An air cylinder's piston is clamped between two rod halves, and this is the half that receives the other's stud. Depths run from its face on the piston: a 17.96 mm spigot enters 6 mm, and an M16 × 1.5 stud, threaded from 9 to 27 mm deep, pulls the joint up to 15.6 kN with 50 N m. Away from the piston the part slides in a 25 mm bush and a lip seal, which reach up to 131.6 mm from that face at the end of the stroke, and at 177 mm it ends in a male M22 × 1.5 thread that holds an 18 mm yoke and a 13 mm lock nut and has to be slid through bush and seal first. The maker buys in any chromed surface; 5,000 a year.

The joint decides this part. An 18 mm pilot, 7 mm deep, takes the spigot with 0.04 mm of play and 1 mm to spare at its end, so the faces close first. The M16 thread runs from 8 to 32 mm, 5 mm past the stud's tip, and the core hole goes on to 37 mm for the tap.

The walls left are 3.5 mm round the pilot and 4.5 mm round the thread. Between the chamfers of the end face 183 mm² are left, which the preload presses at 85 MPa.

C45 bar, bought ground and hard chromed, needs no grinding or plating on its shank. Both ends are turned, and the socket is drilled, bored and tapped.

Two flats, 21.8 mm across, take the 50 N m, so nothing grips the chrome. They stay short of the seal at the end of the stroke. The tip has 32.5 mm of thread, and a 30° ramp behind it guides the rod into bush and seal.

CAD program (FreeCAD, mm):

```python
"""Socket rod. Its face on the piston is z = 0."""

import math
import FreeCAD as App
import Part
from FreeCAD import Vector

STROKE = 110
ROD = 25
DEAD_LENGTH = 61  # rings, collars, bumpers and piston
LENGTH = DEAD_LENGTH + STROKE
BREAK, CHAMFER = 0.3, 0.5  # broken edges and lead-ins
PISTON_T = 20
PILOT_D = 18
RECESS_DEPTH = 3
ROD_D = ROD - 0.03  # piston rod bar 25 f7, sold ground, hard chromed and polished; its shank stays as sold
ROD_OUT = 43.5  # body face to tip, on the side that is drawn in
END_L, END_THREAD_L = 35.5, 32.5
END_D, PITCH = 22, 1.5  # M22 x 1.5
RELIEF = 2.3  # DIN 76 thread relief, on the diameter
THREAD_CHAMFER = 1.2
RAMP_D, RAMP_ANGLE = 21.5, 30  # it starts below the thread's crest, lifts a sagging rod into the bush and opens the rod seal's lip
FLATS, FLATS_L, FLATS_R = 21.8, 6.5, 4.5  # 22 h13, for an ISO 691 spanner; they run out short of the rod seal
STUD_D = 16
SOCKET_PILOT_DEPTH, SOCKET_THREAD_DEPTH, SOCKET_DEPTH = 7, 32, 37
DRILL_POINT = 140
PISTON_WEB = PISTON_T - 2 * RECESS_DEPTH
ROD_L = (LENGTH + STROKE + 2 * ROD_OUT - PISTON_WEB) / 2
SHOULDER_Z = ROD_L - END_L
SOCKET_THREAD_Z = SOCKET_PILOT_DEPTH + (PILOT_D - STUD_D) / 2
RAMP = math.tan(math.radians(RAMP_ANGLE))


def rod_end_outline():
    """(radius, z) from the shank to the tip: seal ramp, shoulder, relief, thread."""
    neck, thread = (END_D - RELIEF) / 2, ROD_L - END_THREAD_L
    return [(ROD_D / 2, SHOULDER_Z - (ROD_D - RAMP_D) / 2 / RAMP), (RAMP_D / 2, SHOULDER_Z), (neck, SHOULDER_Z), (neck, thread), (END_D / 2, thread),
            (END_D / 2, ROD_L - THREAD_CHAMFER), (END_D / 2 - THREAD_CHAMFER, ROD_L)]


def spanner_flats():
    """What the two flats take off the rod; each runs out in a ramp for the rod seal."""
    rise = (ROD - FLATS) / 2
    y = -ROD / 2
    angle = math.radians(RAMP_ANGLE)
    corner = Vector(FLATS / 2, y, SHOULDER_Z - FLATS_L)
    tangent = FLATS_R * math.tan(angle / 2)
    centre = corner + Vector(FLATS_R, 0, tangent)
    arc_start = corner + Vector(0, 0, tangent)
    arc_mid = centre - Vector(math.cos(angle / 2), 0, math.sin(angle / 2)) * FLATS_R
    arc_end = corner + Vector(math.sin(angle), 0, -math.cos(angle)) * tangent
    top_in = Vector(FLATS / 2, y, SHOULDER_Z)
    run_out = Vector(ROD / 2, y, SHOULDER_Z - FLATS_L - rise / RAMP)
    top_out = Vector(ROD / 2, y, SHOULDER_Z)
    side = Part.Wire([
        Part.LineSegment(top_in, arc_start).toShape(),
        Part.Arc(arc_start, arc_mid, arc_end).toShape(),
        Part.LineSegment(arc_end, run_out).toShape(),
        Part.LineSegment(run_out, top_out).toShape(),
        Part.LineSegment(top_out, top_in).toShape(),
    ])
    flat = Part.Face(side).extrude(Vector(0, ROD, 0))
    return [flat, flat.mirror(Vector(0, 0, 0), Vector(1, 0, 0))]


flats, core = spanner_flats(), (STUD_D - PITCH) / 2
outline = [(PILOT_D / 2 + CHAMFER, 0), (ROD_D / 2 - BREAK, 0), (ROD_D / 2, BREAK), *rod_end_outline(), (0, ROD_L),
           (0, SOCKET_DEPTH + core / math.tan(math.radians(DRILL_POINT / 2))), (core, SOCKET_DEPTH), (core, SOCKET_THREAD_DEPTH),
           (STUD_D / 2, SOCKET_THREAD_DEPTH), (STUD_D / 2, SOCKET_THREAD_Z), (PILOT_D / 2, SOCKET_PILOT_DEPTH), (PILOT_D / 2, CHAMFER)]
profile = Part.Face(Part.makePolygon([Vector(r, 0, z) for r, z in outline + outline[:1]]))
rod = profile.revolve(Vector(0, 0, 0), Vector(0, 0, 1), 360)
for flat in flats:
    rod = rod.cut(flat)

result = rod
Part.show(result)
```
